The two steering arms of a grader's front axle are joined by a rod with a ball joint at each end, 1,816 mm between ball centres. This part is the rod's long middle, 300 a year.

At each end a threaded sleeve, holding an M30 ball joint, starts 62 mm from the ball's centre and has 125 mm of outside length. The sleeves will be welded on and turned to match whatever section you choose, but they need about 6 mm of wall round their thread. The rod pushes and pulls with up to 23 kN and may be knocked by stones. Turning it by hand sets the wheels' toe-in.

Buckling governs a slender rod like this, so the steel belongs at the outside: a tube. A 42 mm outside diameter matches a sleeve with 6 mm round its M30 thread, so the whole rod runs through at one diameter and the weld joins equal surfaces.

With a 4 mm wall the tube's second moment is 87,100 mm⁴. Over the full 1,816 mm between the balls it buckles at π² x 210,000 x 87,100 / 1,816² = 55 kN, or 2.4 times the load. Direct stress is only 48 MPa.

The length is what remains between the sleeves: 1,816 - 2 x (62 + 125) = 1,442 mm. The material is S355, which welds easily. The ends are sawn square, and the 34 mm bore is left plain to take the sleeves' spigots.

The model, in FreeCAD:

```python
"""Tie tube."""

import FreeCAD as App
import Part
from FreeCAD import Vector
from math import cos, hypot, radians, sin

POSE = 4
LEAN_PIN_Y = 808
KINGPIN_Y = 147
ARM_ANGLE = 9
TIE_ARM = 298
TIE_D = 42
TIE_WALL = 4
SLEEVE_AT = 62
SLEEVE_L = 125

# Distance from the lean pin to the tie rod ball, along the knuckle
ball_y = KINGPIN_Y - TIE_ARM * sin(radians(ARM_ANGLE))

# Ball to ball, with both knuckles leaning the same way
TIE_L = 2 * hypot(LEAN_PIN_Y + ball_y * cos(radians(POSE)), ball_y * sin(radians(POSE)))
bore = TIE_D - 2 * TIE_WALL
outside = TIE_D
width = TIE_L - 2 * (SLEEVE_AT + SLEEVE_L)
z = SLEEVE_AT + SLEEVE_L

tube = Part.makeCylinder(outside / 2, width, Vector(0, 0, z))
result = tube.cut(Part.makeCylinder(bore / 2, width, Vector(0, 0, z)))

Part.show(result)
```
